Each time the owner of a robot vacuum pushes the dust box home, its inlet has to seal again. The inlet is 58 x 14 mm, in the box's flat front wall. Facing it is a rubber flange, 71 x 27 mm outside with an opening of 61 x 17 mm, whose centre lies 1.5 mm higher than the inlet's. The box arrives square-on and stops with 2.7 mm between wall and flange. Suction is up to 4,000 Pa, and the seal meets dust, hair and rinsing water. The yearly number is 100,000.

Because the box arrives square-on, a flat face seal is enough; nothing slides across it. I take closed-cell foam, since open cells would leak and soak up rinsing water.

It is 4 mm thick and is squeezed to 2.7 mm, about a third. That takes up the tolerances of box and stop.

The outline copies the flange, 71 x 27 mm, so the whole ring is backed by rubber. The hole is 61 x 17 mm, level with the flange's opening, and leaves a ring 5 mm wide all round. The inlet is smaller than this hole and sits lower, so its lower edge lines up with the foam's and no dirt is held back there.

The ring is cut from sheet with a steel-rule die and stuck to the box. There it leaves with the box, and can be wiped and checked.

The model, in build123d:

```python
"""Inlet gasket."""

from build123d import *

DRAFT = 0.6
SPOUT_X = 31
SPOUT_Z = (28, 46)
BOOT_RIM = 4.5
GASKET_T = 4


def rect(x0, x1, y0, y1, r=0):
    with BuildSketch() as sketch:
        with Locations(((x0 + x1) / 2, (y0 + y1) / 2)):
            if r:
                RectangleRounded(abs(x1 - x0), abs(y1 - y0), r)
            else:
                Rectangle(abs(x1 - x0), abs(y1 - y0))
    return sketch.sketch


def tapered(sketch, start, end, draft=DRAFT, on=Plane.XY):
    """The sketch, full size at start, extruded to end and narrowing by the draft."""
    solids = extrude(sketch, end - start, dir=(0, 0, 1), mode=Mode.PRIVATE).solids()
    if draft:
        neutral = Plane((0, 0, 0), z_dir=(0, 0, 1 if end > start else -1))
        solids = [s.draft([f for f in s.faces() if abs(f.normal_at().Z) < 0.5], neutral, draft) for s in solids]
    return [s.moved(on.location * Pos(0, 0, start)) for s in solids]


def plate(sketch, start, end, mode=Mode.ADD, on=Plane.XY):
    """A straight extrusion."""
    add(tapered(sketch, start, end, 0, on), mode=mode)


def spout_face(grow=0):
    return rect(-SPOUT_X - grow, SPOUT_X + grow, SPOUT_Z[0] - grow, SPOUT_Z[1] + grow, 5 + grow)


def boot_face(grow):
    return Pos(0, -sum(SPOUT_Z) / 2) * spout_face(grow)


with BuildPart() as gasket:
    plate(boot_face(BOOT_RIM) - boot_face(-0.5), 0, GASKET_T)

result = gasket.part
```
